A lead screw spreads the legs of a pipe robot. This part holds the screw's two thrust bearings in the drum's end plate.

Heights are from the plate's inner face, positive into the drum.
- Plate: 10 mm thick, with a 45 mm bore and four M4 threads on a 58 mm circle.
- Bearings: two 7202, sealed, 35 mm outside, stacked from −21 to +1 mm.
- Below them a lock nut, 25 mm across, turns with the screw.
- Thrust: 5.5 kN rated and 6.5 kN peak, always outward while the legs press. Only light loads act inward.
- Inside the drum, the lead nut comes down to +11 mm, and collars begin 70 mm from the axis.
- The surroundings are damp. The bearings must be replaceable.
- 20 are needed a year.

The heavy thrust always points out of the drum, so I let solid metal carry it and leave screws and circlip out of its path. The bearings push on a 4 mm lip at the outer end. The tube hangs from a 72 mm flange that lies on the plate's inner face. At the peak, the lip shears at 6,500 / (π × 35 × 4) = 15 MPa, which is little for 6061 aluminium.

The lip's 29 mm bore leaves 2 mm round the lock nut. A 35 mm circlip in a groove above the bearings takes the light inward loads, and lets them out for service.

The flange is 5 mm thick. With 4 mm screw heads it ends at +9, below the lead nut. The outside is 44.96 mm, so it slides into the 45 mm bore and centres the screw. All of it is round except four holes, so it is turned in two chuckings and then drilled.

The model, in CadQuery:

```python
"""Thrust housing. z = 0 is its outer end, 25 mm below the plate's inner face.

DRUM_Z, REAR_TOP, THRUST_Z and THRUST_FOOT are heights from a floor 52 mm below that face.
"""

import math
import cadquery as cq


def sin(angle):
    return math.sin(math.radians(angle))


def cos(angle):
    return math.cos(math.radians(angle))


def polar(radius, angle):
    return radius * cos(angle), radius * sin(angle)


def bolt_circle(diameter, count, start=0):
    return [polar(diameter / 2, start + 360 * k / count) for k in range(count)]


CLEAR = {3: 3.4, 4: 4.5, 5: 5.5, 6: 6.6, 8: 9}
LEAD_IN = 0.5
DRUM_Z = 42
PLATE_T = 10
REAR_TOP = DRUM_Z + PLATE_T
THRUST_BEARING, THRUST_Z = (15, 35, 11), 31  # two 7202
THRUST_D, THRUST_FLANGE, THRUST_FLANGE_T, THRUST_FOOT = 45, 72, 5, 27
THRUST_SCREWS = bolt_circle(58, 4, 45)
SEAT_PLAY = 0.02

_, bore, width = THRUST_BEARING
flange, top, floor = REAR_TOP - THRUST_FOOT, REAR_TOP - THRUST_FOOT + THRUST_FLANGE_T, THRUST_Z - THRUST_FOOT
clip, body = floor + 2 * width, THRUST_D - 2 * SEAT_PLAY

housing = (
    cq.Workplane("XZ")
    .moveTo(29 / 2, 0)
    .lineTo(body / 2 - LEAD_IN, 0)
    .lineTo(body / 2, LEAD_IN)
    .lineTo(body / 2, flange)
    .lineTo(THRUST_FLANGE / 2 - LEAD_IN, flange)
    .lineTo(THRUST_FLANGE / 2, flange + LEAD_IN)
    .lineTo(THRUST_FLANGE / 2, top - LEAD_IN)
    .lineTo(THRUST_FLANGE / 2 - LEAD_IN, top)
    .lineTo(bore / 2 + LEAD_IN, top)
    .lineTo(bore / 2, top - LEAD_IN)
    # groove to DIN 472
    .lineTo(bore / 2, clip + 1.6)
    .lineTo(37 / 2, clip + 1.6)
    .lineTo(37 / 2, clip)
    .lineTo(bore / 2, clip)
    .lineTo(bore / 2, floor)
    .lineTo(29 / 2, floor)
    .close()
    .revolve(360, (0, 0), (0, 1))
)

screw_holes = (
    cq.Workplane("XY", origin=(0, 0, flange))
    .pushPoints(THRUST_SCREWS)
    .circle(CLEAR[4] / 2)
    .extrude(THRUST_FLANGE_T)
)
housing = housing.cut(screw_holes)

result = housing
```
